- Drive wheel for a small indoor robot, pushed onto its motor by a child.
- Sizes in mm, outward from the gearbox's outer face along the axle.
- Shaft: 5.4 diameter with two flats 3.7 apart, from a shoulder at 1.05 to the tip at 9.
- Tyre: a bought rubber ring, 50 inside and 4 thick. It must run at 60 outside diameter, with its middle at 6.45.
- A fixed cradle wall reaches out to 2.0, up to 6 below the axle.
- A body wall stands at 11.7.
- Load: up to 50 N when a hand leans on the robot; 0.08 N m from a stalled motor.
- Number: 100 a year.

A 60 mm tyre with a 4 mm cord needs a seat of about 52 mm, so the ring stretches by 4 % and grips. Its groove has 45° flanks, which print without support and centre the cord.

The rim is 54.8 mm across and 6 mm wide. It runs 1.45 mm clear of the cradle wall and 2.25 mm clear of the body wall. Only the hub, 10 mm across, reaches in to the shaft's shoulder, passing 1 mm above the cradle wall. At 8.4 mm long it covers the whole flatted length.

Printed bores vary, so this one is 0.2 mm over the shaft, with four short ribs at each end. The shaft crushes them by 0.1 mm. That takes up the play, and keeping the ribs short lowers the push that a child must give. The flats carry the torque.

Five 4 mm spokes join hub and rim. The wheel is filament-printed in PETG, outer face down and hub up.

The model, in CadQuery:

```python
"""Wheel. Its axis is z, with the outer face on z = 0 and the hub toward the gearbox."""

import math
import cadquery as cq

SLIDE = 0.2  # the bore is so much wider than the shaft, 0.1 a side; also the tip radius of the ribs' lead-in cones
PRESS = 0.06  # the tyre's seat is drawn so much larger in diameter, so that it presses into the tyre
LEAD = 0.5  # lead-in chamfers
AXLE_Z = 30
TYRE_D, TYRE_CORD = 2 * AXLE_Z, 4
RIM_D, RIM_W, RIM_INNER_D = 54.8, 6, 45.6
SPOKES, SPOKE_W, WINDOW_R = 5, 4, 2.2
RIM_CHAMFER = 0.3
HUB_D, HUB_L = 10, 8.4
CRUSH, CRUSH_R, CRUSH_LEAD = 0.1, 0.6, 0.7  # the shaft crushes the bore's ribs so far
CRUSH_BANDS = ((0, 1.8), (6.2, 7.2))  # four short ribs at each end of the bore, so that a hand pushes the wheel on
SHAFT_D = 5.4
SHAFT_FLATS = 3.7


def both(width):
    """The two ends of a width that is centred on zero."""
    return -width / 2, width / 2


def flatted(d, flats, length):
    """A round bar with two flats, which lie across x."""
    return cq.Workplane("XY").circle(d / 2).extrude(length).intersect(cq.Workplane("XY").rect(flats, 2 * d).extrude(length))


root, mid = (TYRE_D + PRESS) / 2 - TYRE_CORD, RIM_W / 2
flat = TYRE_CORD / 2 * math.tan(math.radians(22.5))  # a 45 degree groove that touches the cord three times
lip = flat + RIM_D / 2 - root
rim = [
    (0, 0),
    (RIM_D / 2 - RIM_CHAMFER, 0),
    (RIM_D / 2, RIM_CHAMFER),
    (RIM_D / 2, mid - lip),
    (root, mid - flat),
    (root, mid + flat),
    (RIM_D / 2, mid + lip),
    (RIM_D / 2, RIM_W - RIM_CHAMFER),
    (RIM_D / 2 - RIM_CHAMFER, RIM_W),
    (HUB_D / 2, RIM_W),
    (HUB_D / 2, HUB_L),
    (0, HUB_L),
]
wheel = cq.Workplane("XZ").polyline(rim).close().revolve(360, (0, 0, 0), (0, 1, 0))

# the first spoke points to -y
spoke_plane = cq.Plane(origin=(0, 0, 0), xDir=(0, -1, 0), normal=(0, 0, 1))
spokes = (
    cq.Workplane(spoke_plane)
    .polarArray((RIM_D + HUB_D) / 4, 0, 360, SPOKES)
    .rect((RIM_D - HUB_D) / 2, SPOKE_W)
    .extrude(RIM_W)
)
windows = (
    cq.Workplane(spoke_plane)
    .circle(RIM_INNER_D / 2)
    .circle(HUB_D / 2 + 1)
    .extrude(RIM_W)
    .cut(spokes)
)
windows = windows.edges("|Z").filter(lambda e: math.hypot(e.Center().x, e.Center().y) > HUB_D).fillet(WINDOW_R)
windows = windows.edges("|Z").filter(lambda e: math.hypot(e.Center().x, e.Center().y) < HUB_D).fillet(1)
wheel = wheel.cut(windows)

wheel = wheel.cut(flatted(SHAFT_D + SLIDE, SHAFT_FLATS + SLIDE, HUB_L))  # TT motor shaft
wheel = wheel.faces(">Z").edges().filter(lambda e: e.Length() < HUB_D).chamfer(LEAD)

back = 2 * (CRUSH_R - CRUSH)
ribs = [(x, 0) for x in both(SHAFT_FLATS + back)] + [(0, y) for y in both(SHAFT_D + back)]
for low, high in CRUSH_BANDS:
    top = high - low
    rib = (
        cq.Workplane("XZ")
        .polyline([(0, 0), (CRUSH_R, 0), (CRUSH_R, top), (SLIDE, top + CRUSH_LEAD), (0, top + CRUSH_LEAD)])  # lead-in
        .close()
        .revolve(360, (0, 0, 0), (0, 1, 0))
    )
    for x, y in ribs:
        wheel = wheel.union(rib.translate((x, y, low)))

result = wheel
```
